Two wires in a terminal block are joined by this piece, which carries 24 A steadily and 300 A for one second at up to 105 °C, with a tap for a jumper comb between them. It lies in a plastic slot 28.7 mm long, 1.0 high and 4.6 deep, with about 5 mm of room below it; from the slot's middle, wires up to 2.7 mm thick come down between x = ±11 and ±13.75, leaning outward 14 degrees, each pressed outward with up to 8 N by a spring with a 2.6 mm tongue that must find its support at x = ±6.5, while the comb's 0.8 x 2 mm pin comes down at x = 1.8, pressed toward +x by a 1.2 mm wide strip anchored near x = -3.3. Wires, pin and springs are all centred 2.6 mm behind the slot's open side. The plastic must not carry the wire springs' force, and 2,000,000 are needed a year.

Since the plastic may not take the spring force, the conductor has to surround each wire. The bar is stamped from 0.8 mm copper ETP, and collars are drawn down from it; tin keeps the contacts clean.

Each wire opening is 7.25 x 2.8 mm. Its outer wall leans 14 degrees to lie along the wire, reaches 4.7 mm below the bar and ends in a 0.12 mm ridge that concentrates the contact. The inner wall, 2.75 mm deep, holds the spring's tail. Ironing leaves the long walls 0.55 mm thick; the end walls are up to 0.95.

A middle collar of 2.0 x 2.2 mm takes the comb's pin beside its spring, which hooks into a hole of 0.9 x 1.35 mm. That hole leaves the least copper: (4.5 - 1.35) x 0.8 = 2.5 mm², or 120 A/mm² at 300 A, about 110 K at most in one second from 105 °C. The copper there so stays under 215 °C, and its tin, which melts at 232 °C, stays solid. The contacts with wires and pin add heat of their own, so whether the tin holds there too must still be tested at 300 A. The upper edges of the collar openings are rounded by 0.2 mm to lead wires in.

CAD program (build123d, mm):

```python
"""Current bar. The origin is on its underside at mid-length, in the middle plane of the collars; y points into the slot."""

from math import radians, tan
from build123d import *

WIDTH = 5.2
MID = WIDTH / 2  # middle plane of collars, wires and springs, from the slot's open side
BAR_L = 28.4
BAR_W = 4.5
BAR_T = 0.8
BAR_Y = 2.3
LEAN = 14  # of the wires
SLOPE = tan(radians(LEAN))
COLLAR_R, WINDOW_W = 0.25, 2.8
COLLAR_T, END_T = 0.55, 0.95  # in the draw the long walls are ironed and the end walls thicken
REAR_X, WALL_X = 6.5, 13.75
RIDGE_DEPTH, RIDGE_H, RIDGE_L = 4.9, 0.12, 0.5  # the contact ridge at the foot of that wall
RIDGE_X, RIDGE_Z = WALL_X - RIDGE_DEPTH * SLOPE - RIDGE_H, BAR_T - RIDGE_DEPTH
WIRE_OPENING = [(REAR_X, BAR_T), (REAR_X, -6), (RIDGE_X, -6), (RIDGE_X, RIDGE_Z),
                (RIDGE_X + RIDGE_H + RIDGE_L * SLOPE, RIDGE_Z + RIDGE_L), (WALL_X, BAR_T)]
REAR_H, WALL_H = 2.75, 4.7
WIRE_COLLAR = [(REAR_X - END_T, 0), (REAR_X - END_T, -REAR_H), *[(WALL_X + END_T + (z - BAR_T) * SLOPE, z) for z in (-WALL_H, 0)]]
SOCKET_X0, SOCKET_X1, SOCKET_W, SOCKET_H = 0.2, 2.2, 2.2, 0.9  # the middle collar, for a comb's pin of 0.8 x 2
SOCKET_OPENING = [(SOCKET_X0, BAR_T), (SOCKET_X0, -6), (SOCKET_X1, -6), (SOCKET_X1, BAR_T)]
SOCKET_COLLAR = [(SOCKET_X0 - BAR_T, 0), (SOCKET_X0 - BAR_T, -SOCKET_H), (SOCKET_X1 + BAR_T, -SOCKET_H), (SOCKET_X1 + BAR_T, 0)]
ANCHOR_X, ANCHOR_L, ANCHOR_W = -3.45, 0.9, 1.35  # the hole that the jumper spring hooks into


def flipped(rows, about=0):
    """The mirror image of a run of corners, in reverse order."""
    return [(2 * about - x, *rest) for x, *rest in reversed(rows)]


def outline(rows):
    """A face from corners and their radii."""
    with BuildLine(mode=Mode.PRIVATE) as edge:
        FilletPolyline([row[:2] for row in rows], radius=[row[2] if len(row) > 2 else 0 for row in rows], close=True)
    face = Face(edge.wire())
    return face if face.normal_at().Z > 0 else -face


def collars(wire, socket, outside=False):
    """The openings of the three collars, or their outsides, from their side views."""
    with BuildPart(mode=Mode.PRIVATE) as drawn:
        for rows, width, wall in ((wire, WINDOW_W, COLLAR_T), (flipped(wire), WINDOW_W, COLLAR_T), (socket, SOCKET_W, BAR_T)):
            with BuildSketch(Plane.XZ):
                add(outline(rows))
            extrude(amount=width / 2 + wall * outside, both=True)
        fillet(drawn.edges().filter_by(lambda edge: abs((edge % 0).Z) > 0.5), COLLAR_R + COLLAR_T * outside)
    return drawn.part


with BuildPart() as bar:
    with BuildSketch() as plan, Locations((0, BAR_Y - MID)):
        Rectangle(BAR_L, BAR_W)
    extrude(amount=BAR_T)
    add(collars(WIRE_COLLAR, SOCKET_COLLAR, outside=True))
    extrude(plan.sketch, amount=WALL_H + 1, both=True, mode=Mode.INTERSECT)
    add(collars(WIRE_OPENING, SOCKET_OPENING), mode=Mode.SUBTRACT)
    fillet(bar.faces().sort_by(Axis.Z)[-1].inner_wires().edges(), 0.2)
    with BuildSketch(), Locations((ANCHOR_X + ANCHOR_L / 2, 0)):
        RectangleRounded(ANCHOR_L, ANCHOR_W, 0.1)
    extrude(amount=BAR_T, mode=Mode.SUBTRACT)

result = bar.part
```
